We need a grasping jaw for keyhole surgery, used in pairs: the second is the same part turned over about the shaft's axis. It must hold wet tissue without cutting it.

Take the pivot pin's axis as datum. The pin is 1.57 mm across and sits in a 2.5 mm slot that the two jaws share equally. The slotted nose has a 2.5 mm radius about the pin. The tips lie 11.5 mm ahead, and the shut pair must stay within the shaft's 5 mm diameter.

A link pulls each jaw at a point 3.1 mm behind the pin and 1.15 mm across the axis from the blade. Its pin has a 1.37 mm shank and a 1.67 mm countersunk head. The link lies in the twin's half of the slot, from 0.4 to 1.2 mm beyond the middle.

Each jaw swings 29 degrees. Worst loads: 225 N from the link, and 745 N mm of closing torque, both when open. Quantity: 6,000 a year.

Toothed, hooked and tiny, at 6,000 a year: that points to metal injection moulding, in 420 stainless. The mould opens along the pin, so teeth and holes follow that direction. The holes are reamed before hardening.

The blade is half of a 5 mm bullet, with flanks scooped to 3.6 mm width. Two rows of six blunt teeth, at 1.2 mm pitch and 0.5 mm high, are staggered by half a pitch so that they mesh with the twin's. Each tip has a 0.2 mm land, so it grips without a cutting edge.

Behind the blade, a 1.2 mm plate fills this jaw's half of the slot. At 745 N mm the tip pushes back with 65 N, which bends the web between hub and blade to about 700 MPa. Hardened 420 carries that.

The tail crosses the axis to the link's pin. A boss reaches 0.37 mm past the middle to meet the link, and a hollow on the other side clears the twin's boss by 0.2 mm.

The part in CadQuery (millimetres):

```python
"""Jaw."""

from math import asin, atan2, cos, hypot, sin
import cadquery as cq

JAW_X = 11.5
PLAY = 0.03
CLEAR = 0.2
SHAFT_D = 5  # mates with a 5 mm trocar
SLOT_END = 11
EYE_T = 0.8
JAW_W, JAW_NOSE, JAW_SCOOP, JAW_SHOULDER, JAW_GAP = 3.6, 4, 5.5, 1.8, 0.25
TEETH, TOOTH_PITCH, TOOTH_H, TOOTH_LAND = 6, 1.2, 0.5, 0.2
HUB_R, HUB_BLEND, WEB_L, WEB_TOP = 2, 1, 3.6, 2.4
TAIL, TAIL_EYE = (3.1, -1.15), (3.2, -1.25, 1.15)
LINK_T = 0.8
JAW_HOLE = 1.6
TAIL_HOLE = 1.4
TAIL_SINK = 1.7
STACK = EYE_T / 2 + LINK_T


def outline(arcs):
    """The wire of a chain of arcs, taken anticlockwise and joined by tangents."""
    runs = []
    for (x0, y0, r0), (x1, y1, r1) in zip(arcs, arcs[1:] + arcs[:1]):
        way = atan2(y1 - y0, x1 - x0) - asin(round((r1 - r0) / hypot(x1 - x0, y1 - y0), 12))
        out = sin(way), -cos(way)
        runs.append(((x0 + out[0] * r0, y0 + out[1] * r0), (x1 + out[0] * r1, y1 + out[1] * r1)))
    line = cq.Workplane().moveTo(*runs[0][0])
    for (start, end), following in zip(runs, runs[1:] + runs[:1]):
        if hypot(end[0] - start[0], end[1] - start[1]) > 1e-6:
            line = line.lineTo(*end)
        line = line.tangentArcPoint(following[0], relative=False)
    return line.close()


r, root, (x, y, eye) = SHAFT_D / 2, TOOTH_H / 2, TAIL_EYE
foot, land = (TOOTH_PITCH - TOOTH_LAND) / 2, TOOTH_LAND / 2
jaw = cq.Workplane("YZ", origin=(-JAW_SHOULDER, 0, 0)).circle(r + JAW_GAP).extrude(-JAW_X)

for side in (1, -1):  # two staggered rows of blunt teeth mesh with those of the twin jaw
    points = [(-2 * JAW_X, -SHAFT_D), (-2 * JAW_X, root)]
    for k in range(TEETH):
        mid = (k + 0.5 + side / 4) * TOOTH_PITCH - JAW_X
        points += [(mid - foot, root), (mid - land, -root), (mid + land, -root), (mid + foot, root)]
    points += [(0, root), (0, -SHAFT_D)]
    jaw = jaw.cut(cq.Workplane().polyline(points).close().extrude(side * SHAFT_D))

# a vee between the rows centres the jaws
vee = (
    cq.Workplane("YZ")
    .polyline([(0, 0), (-TOOTH_H, root), (-TOOTH_H, -root)])
    .close()
    .extrude(-2 * JAW_X)
)
jaw = jaw.cut(vee)

# scooped flanks
scoop = (
    cq.Workplane("XZ")
    .moveTo(-JAW_X, JAW_W / 2)
    .lineTo(-JAW_SCOOP, JAW_W / 2)
    .tangentArcPoint((-JAW_SHOULDER, r), relative=False)
    .lineTo(0, SHAFT_D)
    .lineTo(-JAW_X, SHAFT_D)
    .close()
    .extrude(SHAFT_D, both=True)
)
jaw = jaw.cut(scoop).cut(scoop.mirror("XY"))

# clears the nose of the clevis
jaw = jaw.cut(cq.Workplane().circle(r + JAW_GAP).extrude(SHAFT_D, both=True))

# web, hub and tail fill half the slot; the hollow clears the twin's tail
web = (
    cq.Workplane()
    .polyline([(0, root), (0, HUB_R), (-JAW_SHOULDER, WEB_TOP), (-WEB_L, WEB_TOP), (-WEB_L, root)])
    .close()
    .extrude(STACK)
)
plate = (
    outline([(0, 0, HUB_R), TAIL_EYE, (x, -y, -eye - CLEAR)])
    .extrude(STACK)
    .union(web)
    .edges(cq.selectors.NearestToPointSelector((-HUB_R, root, STACK / 2)))
    .fillet(HUB_BLEND)
)

# boss that the link lies on
boss = (
    cq.Workplane(cq.Plane((x, y, 0), (-1, 0, 0), (0, 0, 1)))
    .circle(eye)
    .extrude(PLAY - EYE_T / 2)
)

# the shut jaws form a bullet of the shaft's diameter
bullet = (
    cq.Workplane()
    .moveTo(-JAW_X, 0)
    .ellipseArc(JAW_NOSE, r, 180, 270)
    .lineTo(SLOT_END, -r)
    .lineTo(SLOT_END, 0)
    .close()
    .revolve(360, (0, 0, 0), (1, 0, 0))
)

result = (
    jaw.union(plate)
    .union(boss)
    .intersect(bullet)
    .copyWorkplane(cq.Workplane("XY", origin=(0, 0, STACK)))
    .pushPoints([(0, 0)])
    .hole(JAW_HOLE)
    .pushPoints([TAIL])
    .cskHole(TAIL_HOLE, TAIL_SINK, 90)
)
```
